A heavy printer rolls on four castors, one under each corner post. Design the piece that joins castor and post.
- Post: aluminium profile, 60 x 60. Its end has four M8 threads, 24 deep, on a 30 mm square. The middle is hollow and lets a 12 mm stem pass.
- Castor: M12 stem, 15 long, in the middle of a flat shoulder 56 across. The wheel trails 28 from the stem, runs on the floor 78.5 below the shoulder and swivels all round.
- Cladding hangs down 8 mm past the post's end, flush against its outer faces, so nothing may stand out beyond the 60 mm square.
- Load: up to 2.5 kN on one castor when the floor is uneven.
- Workshop floor, some damp.
- 160 pieces a year.

The load presses castor, plate and post together, so the plate mainly has to spread it and hold a thread. It is S235, 9.53 mm thick, cut by laser, then countersunk and tapped in a jig and powder-coated with the thread masked. The M12 gets the full 9.5 mm of thread, and the stem's last 5.5 mm stands in the post's hollow.

The plate is 59 mm square, which keeps it 0.5 mm inside the post all round, clear of the cladding. The wheel's 28 mm offset still falls inside its 29.5 mm half-width, so the weight alone doesn't pry the plate off the post. A push does: the wheel runs 88 mm below the post's end, so a drag of a tenth of the load, 250 N, makes 22 N m, and the weight holds down only 2.5 kN x 1.5 mm = 3.8 N m of it. The other 18 N m pull about 400 N on the farther screw, 44.5 mm from the edge that the plate tips over, which is little for an M8. Two M8 screws on one diagonal are therefore enough. They are countersunk from below, because the castor's shoulder covers part of their heads and has to sit flat.

CAD program (OpenSCAD, mm):

```openscad
// Foot plate.

$fn = 96;

THICK = 9.53;
CLEAR = 9;     // M8 clearance hole
HEAD = 17.92;  // M8 countersunk head

GRID = 30;
POST = 2 * GRID;
CASTOR_STEM = 12;
FOOT_SCREWS = [for (s = [-1, 1]) [s * GRID / 2, s * GRID / 2]];

CORNER = 3;
eps = 0.01;

module bore(d) {
    translate([0, 0, -eps])
        cylinder(d = d, h = THICK + 2 * eps);
}

// Screw hole with a 90 degree countersink that opens at the bottom.
module countersink() {
    bore(CLEAR);
    translate([0, 0, -eps])
        cylinder(r1 = HEAD / 2 + eps, r2 = CLEAR / 2, h = (HEAD - CLEAR) / 2 + eps);
}

difference() {
    linear_extrude(THICK)
        offset(r = CORNER) offset(delta = -CORNER)
            square(POST - 1, center = true);
    bore(CASTOR_STEM);
    for (p = FOOT_SCREWS)
        translate(p) countersink();
}
```
